This piece closes the front of a badge reel's case and carries the decorated faceplate, 51 x 43.5 mm and flat, whose back lies at z = 6.3. The plate must stay on under a 25 N pull. Positions run from the spool's axis, with z = 0 in the cord's plane and the front positive.

The shell is ABS. Its rim lies at z = 4.8, 32 mm outside and 29.6 inside, with a nose at the bottom that is 8 mm wide at 19 mm from the axis and widens inward by 30° a side. A slotted post, 4.1 mm across, ends at z = 4.6 and needs its prongs held together. The spool's front bearing has a 6.2 mm bore from z = 3.6 to 4.6; the rest of the spool ends at z = 4.4. A cord guide, 5.5 mm across and 3.2 mm long from the nose's tip inward, with a collar 6.5 mm across and 1 mm long round its middle, lies in the nose in a slot open to the front and must not lift. Clear of the collar, the slot is 5.8 mm wide at the rim and narrows by 1° a side toward the back; from 15.8 mm off the axis it opens inward into a funnel, which is 6.3 mm wide there at the rim and widens by 50° a side. The 0.6 mm cord sweeps up to z = 2.7 on its way to it.

20,000 a year, worn indoors.

ABS again, because a like material can be welded ultrasonically: no screws, and no bosses outside the spool. A ridge 0.5 mm wide and 0.3 mm high melts into the shell's rim. A lip 29.5 mm across centres the cover with 0.05 mm a side before the weld.

One sleeve does two jobs. Its bore clasps the post's prongs so that they cannot spread, and its 6 mm outside is the journal for the spool's front bearing, with 0.1 mm a side.

Over the nose, a tongue reaches down and ends in a hollow that fits the round guide and holds it in its seat. Behind it a roof at z = 2.85 keeps the cord in its funnel.

The plate is glued over a recess 25 mm across and 0.3 mm deep, which holds the glue. That is 491 mm², so 25 N is only 0.05 MPa if the pull is straight. The cover is 1.5 mm thick, and 1.2 mm under the recess.

CAD program (OpenSCAD, mm):

```openscad
// Front cover.

$fn = 96;
TURN_FN = 192;  // facets of the large round faces
ARC_STEPS = 8;  // facets of a rounded corner
eps = 0.01;

FLANGE_T = 0.9;
GROOVE_W = 5.4;
LID_T = 0.8;
SPOOL_Z = GROOVE_W / 2 + FLANGE_T;
HUB_H = 0.2;
CASE_R = 16;
WALL = 1.2;
DRAFT = 1;
ROOT_R = 0.3;
FIT = 0.05;
PLAY = 0.2;
FLOOR_Z = -SPOOL_Z - HUB_H - PLAY;
RIM_Z = SPOOL_Z + LID_T + HUB_H + PLAY;
COVER_T = 1.5;
FACE_Z = RIM_Z + COVER_T;
INSIDE_R = CASE_R - WALL;
// the cover's lip, and the ridge that melts in the weld
LIP_T = 0.9;
LIP_Z = RIM_Z - 0.7;
WELD_W = 0.5;
WELD_H = 0.3;
// the standard 25 mm label recess takes the glue
LABEL_D = 25;
LABEL_DEEP = 0.3;
POST_D = 4.4;
SLEEVE_D = 6;
NOSE_Y = -19;
NOSE_W = 8;
NOSE_L = 6;
NOSE_FLARE = 30;
NOSE_R = 1;
FUNNEL_FLARE = 50;
ROOF_W = 9;
TONGUE_Z = 1.5;
GUIDE_D = 5.5;
GUIDE_L = 3.2;
COLLAR_D = 6.5;
COLLAR_L = 1;

function lean(height) = height * tan(DRAFT);

function unit(v) = v / norm(v);

function xy(c) = [c[0], c[1]];

// The arc of radius r that rounds corner p between its neighbours a and b.
function arc(p, a, b, r) =
    let (
        u = unit(a - p),
        v = unit(b - p),
        half = acos(u * v) / 2,
        sweep = 180 - 2 * half,
        centre = p + unit(u + v) * r / sin(half),
        first = p + u * r / tan(half) - centre,
        last = p + v * r / tan(half) - centre
    )
    [for (i = [0 : ARC_STEPS])
        let (t = i / ARC_STEPS)
        centre + (first * sin((1 - t) * sweep) + last * sin(t * sweep)) / sin(sweep)];

// The outline through the corners (x, y); a third number rounds that corner.
function rounded(corners) =
    let (n = len(corners))
    [for (i = [0 : n - 1])
        let (c = corners[i])
        each len(c) == 3
            ? arc(xy(c), xy(corners[(i + n - 1) % n]), xy(corners[(i + 1) % n]), c[2])
            : [c]];

// A round solid from the corners (r, z) of its section; a third number rounds that corner.
module turned(corners) {
    rotate_extrude($fn = TURN_FN) polygon(rounded(corners));
}

// A convex plan extruded upward, narrowing with the draft.
module drafted(height) {
    hull() {
        linear_extrude(eps) children();
        translate([0, 0, height - eps])
            linear_extrude(eps) offset(delta = -lean(height)) children();
    }
}

// A drafted plan that hangs from the rim, rooted in the plate.
module hanging(bottom) {
    translate([0, 0, RIM_Z + eps])
        mirror([0, 0, 1])
            drafted(RIM_Z + eps - bottom) children();
}

FUNNEL_Z = GUIDE_D / 2 + 2 * FIT;
SEATS = [
    [GUIDE_D + 2 * FIT, GUIDE_L + 2 * PLAY],
    [COLLAR_D + 2 * FIT, COLLAR_L + 2 * FIT]
];

// A plan that widens from y toward the spool; radius rounds its narrow end.
module flared(y, width, length, angle, radius = 0) {
    wide = width / 2 + length * tan(angle);
    narrow = radius > 0
        ? [[-width / 2, y, radius], [width / 2, y, radius]]
        : [[-width / 2, y], [width / 2, y]];
    polygon(rounded(concat(narrow, [[wide, y + length], [-wide, y + length]])));
}

// The lobe round the cord guide, from the seam toward the front.
module nose(height) {
    translate([0, 0, RIM_Z])
        drafted(height) flared(NOSE_Y, NOSE_W, NOSE_L, NOSE_FLARE, NOSE_R);
}

module funnel() {
    flared(NOSE_Y + GUIDE_L, GUIDE_D + 2 * PLAY, NOSE_L / 2, FUNNEL_FLARE);
}

module guide_seat() {
    translate([0, NOSE_Y + GUIDE_L / 2, 0])
        rotate([90, 0, 0])
            for (seat = SEATS)
                cylinder(d = seat[0], h = seat[1], center = true);
}

lip = INSIDE_R - FIT;
seam = CASE_R - WALL / 2;
socket = POST_D / 2 - lean(SPOOL_Z - FLOOR_Z) + FIT;

// roof of the funnel
module roof() {
    difference() {
        hanging(FUNNEL_Z)
            intersection() {
                funnel();
                square([ROOF_W, -2 * NOSE_Y], center = true);
            }
        cylinder(h = LIP_Z, r = INSIDE_R, $fn = TURN_FN);
        cylinder(h = RIM_Z + 2 * eps, r = lip - LIP_T / 2, $fn = TURN_FN);
    }
}

// the tongue that holds the guide down
module tongue() {
    hanging(TONGUE_Z)
        translate([-GUIDE_D / 2 - FIT, NOSE_Y])
            square([GUIDE_D + 2 * FIT, GUIDE_L + PLAY]);
}

// plate with the locating lip and the label recess; its sleeve clasps the post's prongs and is the spool's front journal
module plate() {
    turned([
        [0, RIM_Z],
        [socket, RIM_Z],
        [socket, SPOOL_Z, PLAY],
        [SLEEVE_D / 2, SPOOL_Z, PLAY],
        [SLEEVE_D / 2, RIM_Z, PLAY],
        [lip - LIP_T, RIM_Z, ROOT_R],
        [lip - LIP_T, LIP_Z],
        [lip, LIP_Z, ROOT_R],
        [lip, RIM_Z],
        [CASE_R, RIM_Z],
        [CASE_R - lean(COVER_T), FACE_Z, COVER_T / 2],
        [LABEL_D / 2 + LABEL_DEEP, FACE_Z],
        [LABEL_D / 2, FACE_Z - LABEL_DEEP],
        [0, FACE_Z - LABEL_DEEP]
    ]);
}

// energy director, as moulded: it melts into the shell's rim
module energy_director() {
    turned([
        [seam - WELD_W / 2, RIM_Z],
        [seam, RIM_Z - WELD_H],
        [seam + WELD_W / 2, RIM_Z],
        [seam + WELD_W / 2, RIM_Z + eps],
        [seam - WELD_W / 2, RIM_Z + eps]
    ]);
}

module cover() {
    difference() {
        union() {
            roof();
            tongue();
        }
        guide_seat();
    }
    plate();
    nose(WALL);
    energy_director();
}

cover();
```
